In a measuring instrument's direct-drive joint, this part holds the front bearing and the motor's stator. All heights are from the shaft's output face. The steel bearing is 32 mm across and sits from 7.5 to 14.5. The stator is 60 mm across, from 19.5 to 29.5; its windings reach from 15 to 34, within 56.4 mm. The rotor turns inside it from 16.5 up, on a neck 23.8 mm across. A cap with the rear bearing closes the joint at 36.5, on a 61 mm pilot 1.5 mm long; its flange is 82 mm across and has eight screw holes on a 74 mm circle, four for M2.5 at 67.5° from x toward y and every 90° on, and four for M3 at 45° and every 90° on. Two read heads lie on a face at 10.5, against an 18.5 mm radius, with M2 screws at (±7, ±26.6). A snap-on cover fits round the outside, 63.5 mm across; its bead is 62.8 mm across from 12.3 to 13, and slopes out to 64 mm at 14.5. The bearing pushes sideways with up to 1.1 kN. The shaft must run true to arcseconds from -20 to 50 °C. 6,000 a year.

Arcseconds over that temperature range rule out aluminium, which would let go of a steel bearing in the heat. Stainless steel 420 grows much as the bearing does. The shape is a thin cup, so I cast it by investment and turn it from both sides; bearing seat and cap pilot are then ground in one holding, because they set the line of the two bearings.

The stator's bore is 60.05 mm, for a bond line, and ends on a ledge at 19.5. The wall round it is 1.7 mm. With 1.1 kN at the bearing it carries 25 N m at the flange, only about 5 MPa. The floor is 2.5 mm thick and clears the windings by 2 mm.

The bearing's boss is turned to 18.5 mm radius, and so locates the read heads too. A groove 0.4 mm deep takes the cover's bead. It is 2 mm wide, from 12 to 14, because the bead's slope clears the wall only from 13.9 up; a groove of 1.5 mm would end at 13.5, where the slope still runs 0.15 mm into the wall. The flange is 3 mm thick, tapped M2.5 for the cap and drilled for the M3 screws.

The model, in build123d:

```python
"""Joint housing."""

import math
from collections import namedtuple
from build123d import *

PITCH = {2: 0.4, 2.5: 0.45, 3: 0.5, 4: 0.7}
DRILL_POINT = 140
BEARING_OD = 32
BEARING_B = 7
FRONT_BEARING_Z = 7.5
STATOR_OD = 60
STACK_Z = 19.5
COIL_R = (22.8, 28.2)
SHOULDER_D = 29
READER_HOLES = (7, 26.6)  # outside the encoder's code disc, 50 mm across, where a driver reaches them
HOUSING_Z, HOUSING_WALL = 10.5, 2.5
HOUSING_R, SEAT_R = 31.75, 18.5
CATCH_Z, CATCH_WIDE, CATCH_DEEP = 12, 2, 0.4  # groove for the encoder cover's bead and its slope
FLANGE_Z = 33.5
CAP_Z = 36.5
FLANGE_D, BOLT_CIRCLE = 82, 74
CAP_PILOT_D = 61
SHOULDER = 1.5


def tan(degrees):
    return math.tan(math.radians(degrees))


def polar(radius, degrees):
    return radius * math.cos(math.radians(degrees)), radius * math.sin(math.radians(degrees))


def circle_of(diameter, *angles):
    return [polar(diameter / 2, a) for a in angles]


def four(x, y):
    return [(x, y), (-x, y), (-x, -y), (x, -y)]


def spots(plane, points):
    return [plane.location * Pos(*p) for p in points]


def above(z):
    return Plane.XY.offset(z)


def below(z):
    return Plane((0, 0, z), (1, 0, 0), (0, 0, -1))


def turned(profile, plane=Plane.XY):
    """A solid of revolution through (radius, height); a third number chamfers that corner."""
    with BuildPart() as body:
        with BuildSketch(Plane.XZ):
            with BuildLine():
                Polyline(chamfered(profile), close=True)
            make_face()
        revolve(axis=Axis.Z)
    return plane.location * body.part


def chamfered(profile):
    points = []
    for before, here, after in zip(profile[-1:] + profile, profile, profile[1:] + profile[:1]):
        if len(here) == 2:
            points.append(here)
            continue
        for other in (before, after):
            share = here[2] / math.dist(here[:2], other[:2])
            points.append((here[0] + (other[0] - here[0]) * share, here[1] + (other[1] - here[1]) * share))
    return points


Holes = namedtuple("Holes", "what kind d depth plane points through", defaults=[False])


def drill_size(holes):
    """Diameter and full depth of the drill that makes or prepares these holes."""
    if holes.kind == "tap":
        return round(holes.d - PITCH[holes.d], 2), holes.depth + (0 if holes.through else 2 * PITCH[holes.d])
    if holes.kind == "ream":
        return round(holes.d - 0.2, 1), holes.depth + (0 if holes.through else 0.6)
    return holes.d, holes.depth


def bores(*sets):
    """The metal that these holes take away."""
    cutters = []
    for holes in sets:
        core, deep = drill_size(holes)
        profile = [(0, 0.6), (holes.d / 2, 0.6), (holes.d / 2, -holes.depth)]
        if holes.through or holes.kind == "sink":
            profile.append((0, -holes.depth))
        else:
            profile += [(core / 2, -holes.depth), (core / 2, -deep)] * (core < holes.d) + [(0, -deep - core / 2 / tan(DRILL_POINT / 2))]
        cutter = turned(profile)
        cutters += [place * cutter for place in spots(holes.plane, holes.points)]
    return cutters


MOUNT_SCREWS = circle_of(BOLT_CIRCLE, 45, 135, 225, 315)
CAP_SCREWS = circle_of(BOLT_CIRCLE, 67.5, 157.5, 247.5, 337.5)
READER_SCREWS = four(*READER_HOLES)
STATOR_SEAT_R = STATOR_OD / 2 + 0.025  # bond line
HOUSING_FLOOR, HOUSING_HUB = HOUSING_Z + HOUSING_WALL, FRONT_BEARING_Z + BEARING_B + SHOULDER
HOUSING_FRONT = [(SHOULDER_D / 2, FRONT_BEARING_Z + BEARING_B), (BEARING_OD / 2, FRONT_BEARING_Z + BEARING_B), (BEARING_OD / 2, FRONT_BEARING_Z, 0.4),
                 (SEAT_R, FRONT_BEARING_Z), (SEAT_R, HOUSING_Z), (HOUSING_R, HOUSING_Z, 0.3), (HOUSING_R, FLANGE_Z), (FLANGE_D / 2, FLANGE_Z)]
HOUSING_REAR = [(FLANGE_D / 2, CAP_Z), (CAP_PILOT_D / 2, CAP_Z, 0.3), (CAP_PILOT_D / 2, CAP_Z - 2), (STATOR_SEAT_R, CAP_Z - 2.8), (STATOR_SEAT_R, STACK_Z)]
HOUSING_CORED = [(COIL_R[1] + 0.8, STACK_Z), (COIL_R[1] + 0.6, HOUSING_FLOOR), (SEAT_R + 0.2, HOUSING_FLOOR), (SEAT_R, HOUSING_HUB), (SHOULDER_D / 2, HOUSING_HUB)]
HOUSING_HOLES = [Holes("mounting screws", "drill", 3.4, CAP_Z - FLANGE_Z, above(CAP_Z), MOUNT_SCREWS, True),
                 Holes("cap screws", "tap", 2.5, CAP_Z - FLANGE_Z, above(CAP_Z), CAP_SCREWS, True),
                 Holes("read head screws", "tap", 2, HOUSING_WALL, below(HOUSING_Z), READER_SCREWS, True)]


def tube(bore, outer, low, high):
    return turned([(bore / 2, low), (outer / 2, low), (outer / 2, high), (bore / 2, high)])


with BuildPart() as housing:
    add(turned(HOUSING_FRONT + HOUSING_REAR + HOUSING_CORED))
    add(tube(2 * (HOUSING_R - CATCH_DEEP), FLANGE_D, CATCH_Z, CATCH_Z + CATCH_WIDE), mode=Mode.SUBTRACT)
    add(bores(*HOUSING_HOLES), mode=Mode.SUBTRACT)

result = housing.part
```
